Needed: a foot for each corner of a heavy test bed, 40 a year. After levelling, packing plates are pushed between foot and floor.

- Above it, two walls 20 mm thick meet at a right angle. Take their outer faces as datum.
- An inner rib runs parallel to the side wall, its near face 160 mm from that wall's outer face. It should find some support too.
- A screw foot with an 80 mm disc stands 250 mm from the side face and 100 mm from the end face; keep clear of it.
- The walls must stay at least 10 mm off an uneven floor.
- Load: 20 kN, when the rig rocks on two opposite corners.
- The concrete takes 3 MPa.
- Nothing may stick out beyond the walls.

A square of 165 mm, flush with both outer wall faces, reaches 5 mm under the inner rib and stops 45 mm short of the screw foot's disc.

If only the strips right under the two walls bore on the floor, they would have 20 × (165 + 145) = 6,200 mm², and 20 kN would give 3.2 MPa, just too much. The whole square has 27,200 mm² and sees 0.7 MPa, so packing under a quarter of it is enough.

At 15 mm thick it lifts the walls clear of bumps with 5 mm to spare over the demand. It is laser-cut from S235 plate, like any simple welded-on piece, with 2 mm radii so that no sharp corner shows at floor level. It has no holes, because it is welded to the walls and painted with the bed.

The model, in CadQuery:

```python
"""Corner pad. The origin is the middle of its underside; the walls' outer faces stand over two adjoining edges, 82.5 mm away."""

import cadquery as cq

PAD_W = 165
PAD_T = 15

result = (
    cq.Workplane("XY")
    .rect(PAD_W, PAD_W)
    .extrude(PAD_T)
    .edges("|Z")
    .fillet(2)
)
```
